- By this part a buoy's electronics cartridge is lifted out, and by it the cartridge hangs in the hull's neck.
- Datum: the top of the thin metal sheet that lies on the cartridge's deck, on the axis.
- The neck's bore is 102.6 mm and its wall 2.9 mm. Two notches, 3.4 mm wide, lie along x at y = 2.5. Their floor is 39.4 mm above datum and the rim 45.4 mm. Nothing may rise above the rim.
- The deck has slots 2.5 mm wide at y = 0, open round x = -32 and x = 32. Metal bars end in them 6.6 mm below datum.
- Two 3.5 mm tapping screws come up from below at the same x, y = -6, and reach 10.4 mm above datum.
- A 915 MHz stub antenna, 8 mm across, stands at x = -23.4, y = 13.5. Metal close by detunes it.
- The toggle switch that cuts off the batteries stands on the axis. Its lever reaches 14.1 mm above datum.
- Load: 12.5 N, and five times that in a knock.
- Ten a year.

The antenna decides the material: the grip passes 5.5 mm from it, so the handle is nylon and not metal. Printing gives bridge, posts and tabs in one piece.

The bridge is 108 mm long and 3 mm thick, and its 6 mm ears rest on the notch floors. Each ear carries 6.25 N at about 6.6 mm from its root. With the chamfered edges that gives 2.6 MPa, or 13 MPa in a knock, well under the 40 MPa or so that sintered nylon bears. Between the ears the grip is 14 mm deep.

Two posts, 64 mm apart, leave an opening 53 mm wide and 31 mm high for the fingers. The battery switch stands in the middle of it, and over its lever only 17 mm is left. Fingers can throw the switch there, so check that it is on before the hull is closed. The posts stretch toward y = -6 to take the screws, which reach 10.4 mm into the nylon. Their points take about 2.8 mm of that, so full thread holds in 7.6 mm, a little over two diameters.

Tabs 2 mm thick and 4 mm long enter the deck's slots and locate the handle. They stop 2.6 mm above the bars. Chamfers of 0.6 mm help the ears into the notches.

CAD program (CadQuery, mm):

```python
"""Handle. A bridge on two posts, by whose ears the cartridge hangs in the neck. It is of nylon, as it stands beside the radio antenna."""

import cadquery as cq

NECK_TOP = 160
BODY_TOP = 110
DISC_FLANGE = 4
GROUND_T = 0.6
BAR_X = 26
BAR_W = 20
BAR_T = 2
BAR_PILOT = 2.8
HANDLE_L, HANDLE_GRIP_L, HANDLE_H, HANDLE_EAR, HANDLE_T, HANDLE_EDGE = 108, 84, 14, 6, 3, 0.6
POST_X, POST_D, POST_TAB_H = 32, 11, 4  # the handle's two posts, whose tabs enter the bars' slots from above
POST_SCREW_Y = -6
POST_PILOT_L = 13
POST_SCREWS = [(-POST_X, POST_SCREW_Y), (POST_X, POST_SCREW_Y)]
DECK_TOP = BODY_TOP + DISC_FLANGE
GROUND_TOP = DECK_TOP + GROUND_T
HANDLE_TOP = NECK_TOP
HANDLE_Y = BAR_T / 2 + HANDLE_T / 2

TAB_L = 2 * (BAR_X + BAR_W / 2 - POST_X)  # between the centres of a tab's round ends
HANDLE_OUTLINE = [(-HANDLE_L / 2, 0), (-HANDLE_L / 2, -HANDLE_EAR), (-HANDLE_GRIP_L / 2 - 4, -HANDLE_EAR), (-HANDLE_GRIP_L / 2, -HANDLE_H),
                  (HANDLE_GRIP_L / 2, -HANDLE_H), (HANDLE_GRIP_L / 2 + 4, -HANDLE_EAR), (HANDLE_L / 2, -HANDLE_EAR), (HANDLE_L / 2, 0)]

high = HANDLE_TOP - GROUND_TOP
grip = (
    cq.Workplane("XZ", origin=(0, HANDLE_Y, high))
    .polyline(HANDLE_OUTLINE).close()
    .extrude(HANDLE_T / 2, both=True)
    .faces("<Y or >Y").edges().chamfer(HANDLE_EDGE)
)
posts = (
    cq.Workplane("XY")
    .pushPoints([(x, y / 2) for x, y in POST_SCREWS])
    .slot2D(abs(POST_SCREW_Y) + POST_D, POST_D, 90)
    .extrude(high - HANDLE_EAR)
)
tabs = (
    cq.Workplane("XY")
    .pushPoints([(-POST_X, 0), (POST_X, 0)])
    .slot2D(TAB_L + BAR_T, BAR_T)
    .extrude(-POST_TAB_H)
    .faces("<Z").edges().chamfer(HANDLE_EDGE)
)
pilots = cq.Workplane("XY").pushPoints(POST_SCREWS).circle(BAR_PILOT / 2).extrude(POST_PILOT_L)

result = grip.union(posts).union(tabs).cut(pilots)
```
